Close the gear pocket of a small greased gearbox inside a toy car, and hold the free end of a gear pin. The grease is one that plastics bear. Heights z are from the gearbox's middle plane.

The pocket's outline is a band stretched round four circles (x, y, radius): (13.5, 3.5, 3.7), (30.4, 4.2, 9.9), (26.4, 14.5, 8.9) and (13.5, 16.5, 3.7). Its rim is at z = 18.9. Posts for 2.3 mm thread-forming screws end at z = 17.4, at (14.6, 3.9) and (14.6, 16.2).

The steel pin is 1.5 mm thick, stands at (26.4, 14.5) and ends at z = 19.15, with a 0.15 mm chamfer. It doesn't turn. Gear teeth push it sideways with about 10 N. The gears reach z = 17.25 and must not climb out.

Wires pass above z = 21.5. We need 200,000 covers a year, and they must come off for repair.

Nothing slides on this cover except the end of a gear now and then, and the pin stands still. So it needs no bearing plastic, and ABS will do. It moulds flat and cheaply, parted on the underside.

The plate is 1.5 mm thick. It lies on the two posts at z = 17.4 and ends flush with the rim at 18.9. Its outline follows the pocket with about 0.1 mm to spare, so the pocket's wall keeps it square while two screws hold it down. The gears have 0.15 mm under it and stay in mesh.

The pin ends above the plate, so a 3.9 mm boss rises round it. The pin reaches 1.75 mm into the blind hole, which grips 1.4 mm of it between the 0.2 mm lead-in and the pin's 0.15 mm chamfer: 10 N / (1.5 × 1.4) = 4.8 MPa. The boss closes over the pin and ends at z = 20.35, under the wires. A lead-in helps the plate find the pin.

The part in CadQuery (millimetres):

```python
"""Gear cover."""

import math
import cadquery as cq

NECK_TILT = 28  # each twist axis rises outward by this angle
PIVOT_X = 53  # where a twist axis crosses the plane of the axles
DRAFT = 1.0
PLAY = 0.1
CLEAR_D = 2.5
MODULE = 0.5
WORM_GAP = 0.05
Z_MOTOR = 8
Z_GEAR = 32
Z_TWIST_GEAR = 36
TWIST_PIN_D = 1.5
WORM_MODULE, WORM_PITCH_D, Z_WHEEL = 0.6, 7, 36


def centres(z1, z2):
    """No gap is added: the play of the bores already parts the gears."""
    return MODULE * (z1 + z2) / 2


WHEEL_TEETH_SPAN = (-20.5, -15.5)
CASE_WALL, CASE_INNER, CASE_TOP, CHAMBER_R, POCKET_R = 1.5, 7.15, 18.9, 8.9, 9.9
TWIST_MOTOR = (17.5, 10)
TWIST_PIN = (CASE_INNER, 12)
COVER_SCREWS = [(14.6, 3.9), (14.6, 16.2)]


def by_neck(along, up=0.0):
    """A place in the gearbox's frame, measured along the twist axis and square to it."""
    c, s = math.cos(math.radians(NECK_TILT)), math.sin(math.radians(NECK_TILT))
    return PIVOT_X + along * c - up * s, along * s + up * c


def third_corner(a, b, from_a, from_b):
    """The place at these distances from a and b, on the left of the line from a to b."""
    d = math.dist(a, b)
    turn = math.atan2(b[1] - a[1], b[0] - a[0]) + math.acos((from_a ** 2 + d * d - from_b ** 2) / (2 * from_a * d))
    return a[0] + from_a * math.cos(turn), a[1] + from_a * math.sin(turn)


WORM_AT = by_neck(sum(WHEEL_TEETH_SPAN) / 2, (WORM_MODULE * Z_WHEEL + WORM_PITCH_D) / 2 + WORM_GAP)
TWIST_LAY = third_corner(TWIST_MOTOR, WORM_AT, centres(Z_MOTOR, Z_GEAR), centres(Z_MOTOR, Z_TWIST_GEAR))


def hull(circles, z=0.0):
    """The outline at height z of a band stretched round circles (x, y, r), given counter-clockwise."""
    normals = [
        math.atan2(b[1] - a[1], b[0] - a[0]) - math.acos((a[2] - b[2]) / math.dist(a[:2], b[:2]))
        for a, b in zip(circles, circles[1:] + circles[:1])
    ]
    arcs = []
    for (x, y, r), before, after in zip(circles, normals[-1:] + normals[:-1], normals):
        half = (after - before) % math.tau / 2
        arcs.append([(x + r * math.cos(t), y + r * math.sin(t)) for t in (before, before + half, after)])
    start, mid, end = arcs[0]
    band = cq.Workplane("XY", origin=(0, 0, z)).moveTo(*start).threePointArc(mid, end)
    for start, mid, end in arcs[1:]:
        band = band.lineTo(*start).threePointArc(mid, end)
    return band.close()


def bore(d, z0, z1, lead=0.3):
    """A bore with a lead-in at z0."""
    return (
        cq.Workplane("XZ")
        .polyline([(0, z0), (d / 2 + lead, z0), (d / 2, z0 + lead), (d / 2, z1), (0, z1)])
        .close()
        .revolve(360, (0, 0), (0, 1))
    )


def gear_chamber(round_worm=CHAMBER_R, grow=0.0):
    """The circles round which the chamber's wall runs, moved outward by grow."""
    corners = [(TWIST_MOTOR[0] - 4, TWIST_MOTOR[1] + s * 6.5, 3.7) for s in (-1, 1)]
    circles = [corners[0], (*WORM_AT, round_worm), (*TWIST_LAY, CHAMBER_R), corners[1]]
    return [(x, y, r + grow) for x, y, r in circles]


def make_gear_cover():
    under, pin_end = CASE_TOP - CASE_WALL, sum(TWIST_PIN) + PLAY
    plate = hull(gear_chamber(POCKET_R, -0.12), under).extrude(CASE_WALL, taper=DRAFT)
    boss = (
        cq.Workplane("XY", origin=(*TWIST_LAY, CASE_TOP))
        .circle((TWIST_PIN_D + 2.4) / 2)
        .extrude(pin_end + 1.1 - CASE_TOP, taper=5)
    )
    screw_holes = (
        cq.Workplane("XY", origin=(0, 0, under))
        .pushPoints(COVER_SCREWS)
        .circle(CLEAR_D / 2)
        .extrude(CASE_WALL)
    )
    return (
        plate.union(boss)
        .cut(bore(TWIST_PIN_D + 0.05, under, pin_end, 0.2).translate((*TWIST_LAY, 0)))
        .cut(screw_holes)
    )


result = make_gear_cover()
```
